Under each leg of an 8 kg drone a horizontal skid keeps the aircraft from tipping fore and aft, and its feet should span at least 270 mm. The leg's tee grips the skid at mid-length in a 16.25 mm bore 62 mm long, with 3 mm cross pins, 18° off level, 23 mm either side of the middle, and a push-on rubber foot with a 15.2 mm hole, 17 mm deep under a 5 mm end, goes on each end. In a bad landing one foot alone takes 570 N upward, on stones or wet grass.

The skid is a beam held in the middle and loaded at one end. I saw it from 16 × 1 mm round tube, which fits the tee's bore with room for glue and stretches the feet's holes by 0.8 mm, so they grip without fastening.

At 300 mm long it measures 310 mm over the feet. A foot's middle is then 144 mm from the centre, or 113 mm beyond the tee. With the whole 570 N there, the moment is 64 N m, and on 166 mm³ that is about 390 MPa. 6061 would bend, so the tube is 7075, anodised against wet grass.

The only features are two 3.2 mm cross holes for the pins. They lie inside the tee, which supports the tube around them, and run only 18° off level, so they miss the fibres that carry most of the bending.

CAD program (CadQuery, mm):

```python
"""Skid tube, centred on the origin. Z runs up the leg, which leans 18°, so the cross holes along X are 18° off level on the drone."""

import cadquery as cq

SKID_L = 300
LEG_D = 16
LEG_WALL = 1
TEE_PIN_Y = 23
TEE_HOLE = 3.2
SIDES = (1, -1)

skid = (
    cq.Workplane("XZ", origin=(0, SKID_L / 2, 0))
    .circle(LEG_D / 2)
    .circle(LEG_D / 2 - LEG_WALL)
    .extrude(SKID_L)
)

tee_holes = (
    cq.Workplane("YZ", origin=(-LEG_D, 0, 0))
    .pushPoints([(s * TEE_PIN_Y, 0) for s in SIDES])
    .circle(TEE_HOLE / 2)
    .extrude(2 * LEG_D)
)

result = skid.cut(tee_holes)
```
